The top of a bee smoker's lid gathers smoke from a wide fire can and sends it out in a narrow stream, forward, away from the keeper's hand. The datum is on the lid's axis, 0.38 mm above the screen that the part stands on; "back" is the side of the hand.

- Below it is a flat seat with a 0.38 mm screen. A rolled edge closes over the part's foot: its inside reaches radius 52.1 mm, its end comes back in to 50.2 mm, and it stands 1.1 mm above the datum.
- The stream's bore: 17 to 20 mm.
- A lift tab is held by two 3 mm rivets, 12 mm apart across the back, 23 mm up its slope. Its flat pad is 22 mm across. The pull is up to 15 N.
- Opened, the lid leans on a 2.6 mm wire through this part, with about 1.5 N.
- Room: 105 mm up and 90 mm forward.
- Hot smoke, tar, rain. 30,000 a year.

I choose a slanting funnel whose wall runs in straight lines from a round base to a round tip, because such a shape can be wrapped from one flat blank. A spun or drawn one would have to be trimmed and pulled over to one side. The sheet is 0.38 mm stainless 304.

The base is 49.5 mm in radius, which keeps the wall inside the rolled edge's end at 50.2 mm. A flat flange goes out to 51.9 mm, just inside the roll. The tip is centred 66 mm forward and 68 mm up, and tilts 35° forward. Its bore is 18.7 mm, and the highest point is 74 mm up.

The blank closes in a lock seam 3 mm wide down the front, under the spout, away from the tab. The seam starts 3 mm above the flange, so its extra plies stay out of the roll. Two 3.2 mm holes across the back take the tab's rivets.

The model, in CadQuery:

```python
"""Cone. A slanting funnel with a lock seam, and a flange for the rolled edge that holds it."""

import math

import cadquery as cq

SHEET = 0.38  # can and lid
CONE_R = 49.5
FLANGE_R = 51.9
SPOUT_X, SPOUT_H, SPOUT_D, SPOUT_TILT = -66, 68, 19.5, 35
LOCK_W, LOCK_PLIES, LOCK_FROM = 3, 3, 3  # lock seam under the spout: its plies on the wall, and where it starts above the flange
TAB_AT = 23
RIVET_Y = 6
RIVET_GRIP = 1.75
RIVET_HOLE = 3.2
tilt = math.radians(SPOUT_TILT)
SPOUT = cq.Plane(
    origin=(SPOUT_X, 0, SPOUT_H),
    xDir=(math.cos(tilt), 0, math.sin(tilt)),
    normal=(-math.sin(tilt), 0, math.cos(tilt)),
)
RIDGE = (SPOUT.toWorldCoords((SPOUT_D / 2, 0)) - cq.Vector(CONE_R, 0, 0)).normalized()  # up the cone's back
TAB = cq.Plane(
    origin=cq.Vector(CONE_R, 0, 0) + RIDGE * TAB_AT,
    xDir=RIDGE,
    normal=cq.Vector(RIDGE.z, 0, -RIDGE.x),
)

front = SPOUT.toWorldCoords((-SPOUT_D / 2, 0)) - cq.Vector(-CONE_R, 0, 0)
walls = SHEET * front.Length / front.z, SHEET / RIDGE.z  # front and back, measured level
base_x = (walls[0] - walls[1]) / 2
base_radii = CONE_R - walls[0], CONE_R - sum(walls) / 2

bore = (
    cq.Workplane("XY")
    .moveTo(base_x, 0)
    .ellipse(*base_radii, rotation_angle=90)
    .copyWorkplane(cq.Workplane(SPOUT))
    .circle(SPOUT_D / 2 - SHEET)
    .loft()
)

lock = (
    cq.Workplane(cq.Plane(origin=(-CONE_R, 0, 0), xDir=(0, 1, 0), normal=front))
    .workplane(offset=LOCK_FROM)
    .center(0, (LOCK_PLIES - 0.5) * SHEET / 2)
    .placeSketch(cq.Sketch().rect(LOCK_W, (LOCK_PLIES + 0.5) * SHEET).vertices().fillet(SHEET))
    .extrude(front.Length - LOCK_FROM)
)

flange = (
    cq.Workplane("XY")
    .circle(FLANGE_R)
    .moveTo(base_x, 0)
    .ellipse(*base_radii, rotation_angle=90)
    .extrude(-SHEET)
)

rivet_holes = (
    cq.Workplane(TAB)
    .pushPoints([(0, RIVET_Y), (0, -RIVET_Y)])
    .circle(RIVET_HOLE / 2)
    .extrude(2 * RIVET_GRIP, both=True)
)

cone = (
    cq.Workplane("XY")
    .circle(CONE_R)
    .copyWorkplane(cq.Workplane(SPOUT))
    .circle(SPOUT_D / 2)
    .loft()
    .cut(bore)
    .union(lock)
    .union(flange)
    .cut(rivet_holes)
)

result = cone
```
